An underwater robot's lifting head turns on cross pins, and so do the fixed ends of its cylinders. The same pin serves all four places.

- Datum: the pin's axis and the outer face of the outer plate.
- Two 8 mm plates with 20 mm reamed holes are 62 over their outer faces, before 0.3 of paint on each.
- Between them turns an eye, 44 wide, with a bronze bush for a 20 mm pin. The bush has a grease groove, 5 wide, at its middle.
- The pin goes in from outside. It must not turn in the plates or draw them together.
- A welded bar on the outer plate, 5 high and 20 long, has its face 12 from the axis, to stop rotation.
- Grease comes from outside through an M6 nipple.
- Load: 15.1 kN across the pin, swinging slowly.
- Silty water; 160 a year.

Grit and water call for a hard surface that won't rust: 420 stainless, turned, hardened and tempered, then ground to 19.95.

The load bends the pin between the plates with 7.55 kN × (27 − 11) = 121 N m. On 776 mm³ that is 155 MPa, or about 190 where the cross hole for the grease weakens it, which hardened 420 carries easily. The bush sees 15.1 kN / (20 × 39) = 19 MPa.

The shank is 63 long, 1 more than the bare plates. A washer under an M8 end screw therefore seats on the pin and not on the paint, and the plates are not pinched. The head is 30 across and 5 high. A flat milled 11 from the axis lies 1 mm from the welded bar and stops the pin turning.

A 5 mm bore takes grease from the nipple thread in the head to a 3 mm cross hole at mid-length, where the bush has its groove. The end screw closes the bore.

The part in FreeCAD (millimetres):

```python
"""Pivot pin."""

import FreeCAD as App
import Part
from FreeCAD import Vector

PLATE = 8
PITCH = {4: 0.7, 6: 1, 8: 1.25, 10: 1.5, 12: 1.75, 20: 2.5}
RUN = 0.05
OIL_WAY = 5
CHEEK_OUT = 247
CHEEK_IN = 193
PIN_D = 20
PIN_HEAD = 30
PIN_HEAD_H = 5
PIN_THREAD = 17
PIN_SPARE = 1  # each pin is longer by the paint on its plates, so that the washer seats on its end and doesn't draw them together
PIN_FLAT = 11
GREASE_THREAD = (6, 8)
GREASE_HOLE = 3


def half_section(points):
    """The section of a round piece, as (radius, z), to be revolved about Z."""
    corners = [Vector(x, 0, z) for x, z in points]
    return Part.Face(Part.makePolygon(corners + corners[:1]))


def blind_thread(d, deep, z, way, pitch=None):
    """Section points of a tapped hole on the axis, from its mouth at z to the drill's point."""
    pitch = pitch or PITCH[d]
    core, drilled = (d - pitch) / 2, deep + 3 * pitch
    return [(d / 2, z), (d / 2, z + way * deep), (core, z + way * deep), (core, z + way * drilled), (0, z + way * (drilled + 0.6 * core))]


def rod(d, z0, z1):
    return Part.makeCylinder(d / 2, z1 - z0, Vector(0, 0, z0))


def pin(grip):
    """The grease goes from the nipple in its head to the middle of the bush; the end screw shuts the way."""
    r, head, length = (PIN_D - RUN) / 2, PIN_HEAD / 2, grip + PIN_SPARE
    section = half_section([(0, PIN_HEAD_H), (head - 1, PIN_HEAD_H), (head, PIN_HEAD_H - 1), (head, 0), (r, 0), (r, 1 - length), (r - 1, -length),
                            *blind_thread(8, PIN_THREAD, -length, 1)])
    part = section.revolve(Vector(0, 0, 0), Vector(0, 0, 1), 360)
    part = part.cut(Part.makeBox(head, PIN_HEAD, PIN_HEAD_H, Vector(PIN_FLAT, -head, 0)))
    part = part.cut(rod(OIL_WAY, -length, PIN_HEAD_H))
    part = part.cut(rod(GREASE_THREAD[0], PIN_HEAD_H - GREASE_THREAD[1], PIN_HEAD_H))
    part = part.cut(Part.makeCylinder(GREASE_HOLE / 2, PIN_D, Vector(0, 0, -length / 2), Vector(1, 0, 0)))
    return part


def make_pivot_pin():
    return pin(CHEEK_OUT + PLATE - CHEEK_IN)


result = make_pivot_pin()
Part.show(result)
```
